- Carries a collet and cutter in an SK40 machining-centre spindle. Zero is the gauge plane; plus is towards the cutter. Sizes in mm.
- Spindle: 7:24 taper, 44.45 across at 0, ending at -68.4; opposite key slots 16.1 H12, floors 25 and 22.8 off axis.
- Changer: 63.55 flange, 3.2 to 19.1; 60° groove at 11.1, 72.3 over 7 mm balls; notch beside the shallower slot, faces 18.5 off axis; 10 x 4.6 chip pocket in that slot.
- Hollow pull stud: 17 H7 pilot, 8.2 deep; M16 to 32 deep; 12 kN; feeds coolant at 70 bar through the body to the collet.
- Collet: 32 mouth at 88, 8° a side, 34 deep, true to the taper within 0.003.
- Nut: M40 x 1.5, 16 long from 88; 20 kN.
- Stop screw: M22 x 1.5, 18 long, enters from the nose, moves 15.
- Cutting force 2 kN sideways at 150; 12,000 rpm at G6.3; 250,000 changes; 3,000 a year.

Taper and seat must stay true through 250,000 changes, while three threads in the same piece must stay tough. I choose 20MnCr5, carburised to 58 to 62 HRC with the threads painted off.

Three thousand a year does not repay forging dies, so the body is turned from bar, milled, hardened and ground. Taper, seat and nose thread are ground in one holding for the runout. A 43.6 mm neck and a 23.5 mm relief behind the seat let the wheel run out.

The barrel is 44 mm across, so the cutter for the deeper key slot passes 0.8 mm above it. The weakest section in bending is the 37.7 mm relief behind the nose thread: 2 kN x 80 mm gives 41 MPa, and the nut's 20 kN adds at most 37.

The M22 thread is 36.5 mm long, which lets the screw move 18.5 mm. Three 3.5 mm holes in the groove's root take about 56 g mm off the heavy side, to offset the notch, pocket and unequal slots.

CAD program (build123d, mm):

```python
"""Body."""

from math import radians, sin, sqrt, tan
from build123d import *

TAN30 = tan(radians(30))
EDGE = 0.5  # broken edges
PITCH = 1.5  # of the nut's and the stop screw's threads
UNDERCUT_RADIUS = 0.8
GAUGE_D = 44.45
TAPER = 7 / 24  # on the diameter
TAIL_X = -68.4
TAIL_RADIUS = 1
TAPER_END_X = 0.5
NECK_D = 43.6  # run-out for the grinding wheel
FLANGE_D = 63.55
FLANGE_BACK_X = 3.2
FLANGE_FRONT_X = 19.1
GROOVE_X = 11.1  # 60 degree groove for the tool changer
GROOVE_ROOT_D = 56.25
GROOVE_ROOT_W = 3.75
GROOVE_BALL_D = 7
GROOVE_OVER_BALLS = 72.3
DRIVE_SLOT_W = 16.2  # 16.1 H12, drawn in its band
DRIVE_FLOOR_TOP = 25
DRIVE_FLOOR_BOTTOM = 22.8
DRIVE_CHAMFER = 1
NOTCH = 18.5  # both faces of the orientation notch, from the axis
ROOT_RADIUS = 0.5  # in the slots, the notch and the chip pocket
CHIP_D = 10  # DIN 69873 data chip pocket
CHIP_DEPTH = 4.6
BALANCE_D = 3.5  # holes in the groove's root, clear of its flanks, offset notch, pocket and slots
BALANCE_HOLES = (-5.5, 0, 5.5)  # side by side
BALANCE_DEPTH = 11.5
BALANCE_ANGLE = 102  # from the top, away from the notch
BARREL_D = 44
BARREL_FILLET = 2.5
BARREL_CHAMFER = 1
BARREL_BLEND = 1
SHOULDER_X = 68.5
NOSE_X = 88
NOSE_THREAD_D = 40  # M40 x 1.5
NOSE_THREAD_L = 16
NOSE_RELIEF_D = 37.7  # DIN 76
THREAD_CHAMFER = 1.1  # to below the root
SEAT_D = 32
SEAT_ANGLE = 8
SEAT_DEPTH = 34
SEAT_CHAMFER = 0.3
SEAT_RELIEF_D = 23.5
SEAT_RELIEF_W = 3
CENTRE_D = 19  # mouth of the 60 degree centre
PILOT_D = 17  # H7
PILOT_DEPTH = 8.2
PILOT_RELIEF_D = 17.5
PILOT_RELIEF_W = 2
STUD_THREAD_D = 16  # M16
STUD_PITCH = 2
STUD_THREAD_DEPTH = 35  # full thread, for the standard's 32
STOP_THREAD_D = 22  # M22 x 1.5
STOP_THREAD_DEPTH = 73.5  # full thread, from the nose
STOP_HOLE_DEPTH = 83
DRILL_POINT = 140
FLANGE_R = FLANGE_D / 2
DRIVE_EDGE = sqrt(FLANGE_R**2 - (DRIVE_SLOT_W / 2) ** 2)  # where a slot's wall meets the rim
GROOVE_APEX_R = (GROOVE_OVER_BALLS - GROOVE_BALL_D) / 2 - GROOVE_BALL_D / 2 / sin(radians(30))
GROOVE_KNEE_R = GROOVE_APEX_R + GROOVE_ROOT_W / 2 / TAN30
GROOVE_MOUTH_W = 2 * (FLANGE_R - GROOVE_APEX_R) * TAN30
NOSE_THREAD_END_X = NOSE_X - NOSE_THREAD_L
SEAT_END_X = NOSE_X - SEAT_DEPTH
STOP_THREAD_X = SEAT_END_X - SEAT_RELIEF_W
STOP_THREAD_END_X = NOSE_X - STOP_THREAD_DEPTH
STOP_CORE_D = STOP_THREAD_D - PITCH
PILOT_END_X = TAIL_X + PILOT_DEPTH
STUD_THREAD_X = PILOT_END_X + PILOT_RELIEF_W
PASSAGE_D = STUD_THREAD_D - STUD_PITCH


def taper_r(x):
    return (GAUGE_D + TAPER * x) / 2


def seat_r(x):
    return SEAT_D / 2 - (NOSE_X - x) * tan(radians(SEAT_ANGLE))


STEEP_TAPER = [
    (TAIL_X, CENTRE_D / 2),
    (TAIL_X, taper_r(TAIL_X), TAIL_RADIUS),
    (TAPER_END_X, taper_r(TAPER_END_X)),
]
NECK = [
    (TAPER_END_X + (taper_r(TAPER_END_X) - NECK_D / 2) / TAN30, NECK_D / 2),
    (FLANGE_BACK_X, NECK_D / 2, UNDERCUT_RADIUS),
    (FLANGE_BACK_X, FLANGE_R - EDGE),
]
BACK_RIM = [
    (FLANGE_BACK_X + EDGE, FLANGE_R),
    (GROOVE_X - GROOVE_MOUTH_W / 2, FLANGE_R),
    (GROOVE_X - GROOVE_ROOT_W / 2, GROOVE_KNEE_R),
]
GROOVE_ROOT = [
    (GROOVE_X - GROOVE_ROOT_W / 2, GROOVE_ROOT_D / 2),
    (GROOVE_X + GROOVE_ROOT_W / 2, GROOVE_ROOT_D / 2),
]
FRONT_RIM = [
    (GROOVE_X + GROOVE_ROOT_W / 2, GROOVE_KNEE_R),
    (GROOVE_X + GROOVE_MOUTH_W / 2, FLANGE_R),
    (FLANGE_FRONT_X - EDGE, FLANGE_R),
]
BARREL = [
    (FLANGE_FRONT_X, FLANGE_R - EDGE),
    (FLANGE_FRONT_X, BARREL_D / 2, BARREL_FILLET),
    (SHOULDER_X - BARREL_CHAMFER, BARREL_D / 2, BARREL_BLEND),
    (SHOULDER_X, BARREL_D / 2 - BARREL_CHAMFER),
]
THREAD_RELIEF = [
    (SHOULDER_X, NOSE_RELIEF_D / 2, UNDERCUT_RADIUS),
    (NOSE_THREAD_END_X - (NOSE_THREAD_D - NOSE_RELIEF_D) / 2 / TAN30, NOSE_RELIEF_D / 2),
    (NOSE_THREAD_END_X, NOSE_THREAD_D / 2),
]
NOSE = [
    (NOSE_X - THREAD_CHAMFER, NOSE_THREAD_D / 2),
    (NOSE_X, NOSE_THREAD_D / 2 - THREAD_CHAMFER),
    (NOSE_X, seat_r(NOSE_X - SEAT_CHAMFER) + SEAT_CHAMFER),
]
SEAT = [
    (NOSE_X - SEAT_CHAMFER, seat_r(NOSE_X - SEAT_CHAMFER)),
    (SEAT_END_X, seat_r(SEAT_END_X)),
]
PASSAGE = [
    (SEAT_END_X, SEAT_RELIEF_D / 2),
    (STOP_THREAD_X, SEAT_RELIEF_D / 2),
    (STOP_THREAD_X, STOP_THREAD_D / 2),
    (STOP_THREAD_END_X, STOP_THREAD_D / 2),
    (STOP_THREAD_END_X, STOP_CORE_D / 2),
    (NOSE_X - STOP_HOLE_DEPTH, STOP_CORE_D / 2),
    (NOSE_X - STOP_HOLE_DEPTH - (STOP_CORE_D - PASSAGE_D) / 2 / tan(radians(DRILL_POINT / 2)), PASSAGE_D / 2),
    (TAIL_X + STUD_THREAD_DEPTH, PASSAGE_D / 2),
    (TAIL_X + STUD_THREAD_DEPTH, STUD_THREAD_D / 2),
    (STUD_THREAD_X, STUD_THREAD_D / 2),
    (STUD_THREAD_X, PILOT_RELIEF_D / 2),
    (PILOT_END_X, PILOT_RELIEF_D / 2),
]
PILOT = [
    (PILOT_END_X, PILOT_D / 2),
    (TAIL_X + (CENTRE_D - PILOT_D) / 2 / TAN30, PILOT_D / 2),
]
BODY_OUTLINE = STEEP_TAPER + NECK + BACK_RIM + GROOVE_ROOT + FRONT_RIM + BARREL + THREAD_RELIEF + NOSE + SEAT + PASSAGE + PILOT


def half_section(corners):
    """The half section of a turned piece, with its corners rounded."""
    with BuildSketch() as section:
        Polygon(*[corner[:2] for corner in corners], align=None)
        for x, r, radius in [corner for corner in corners if len(corner) == 3]:
            fillet(section.vertices().sort_by_distance((x, r, 0))[0], radius)
    return section.sketch


flange_end = Plane.YZ.offset(FLANGE_BACK_X - UNDERCUT_RADIUS)
through = FLANGE_FRONT_X + BARREL_FILLET - flange_end.origin.X
with BuildPart() as body:
    revolve(half_section(BODY_OUTLINE), Axis.X)

    # Drive slots for the spindle's keys, with chamfered mouths
    with BuildSketch(flange_end):
        for floor, angle in (DRIVE_FLOOR_TOP, 0), (DRIVE_FLOOR_BOTTOM, 180):
            with Locations(Rot(Z=angle)):
                with Locations((0, floor)):
                    RectangleRounded(DRIVE_SLOT_W, FLANGE_R, ROOT_RADIUS, align=(Align.CENTER, Align.MIN))
                with Locations((0, DRIVE_EDGE - DRIVE_CHAMFER)):
                    half, rise = DRIVE_SLOT_W / 2, 3 * DRIVE_CHAMFER
                    Polygon((-half, 0), (half, 0), (half + rise, rise), (-half - rise, rise), align=None)
    extrude(amount=through, mode=Mode.SUBTRACT)

    # Orientation notch
    with BuildSketch(flange_end):
        with Locations((-NOTCH, NOTCH)):
            RectangleRounded(FLANGE_R, FLANGE_R, ROOT_RADIUS, align=(Align.MAX, Align.MIN))
    extrude(amount=through, mode=Mode.SUBTRACT)

    # Data chip pocket
    with Locations((GROOVE_X, 0, DRIVE_FLOOR_TOP)):
        Hole(CHIP_D / 2, CHIP_DEPTH)
    fillet(body.edges(Select.LAST).filter_by(GeomType.CIRCLE).sort_by(Axis.Z)[0], ROOT_RADIUS)

    # Balancing holes
    with Locations([Rot(X=-BALANCE_ANGLE) * Pos(GROOVE_X, y, GROOVE_ROOT_D / 2) for y in BALANCE_HOLES]):
        Hole(BALANCE_D / 2, BALANCE_DEPTH)

result = body.part
```
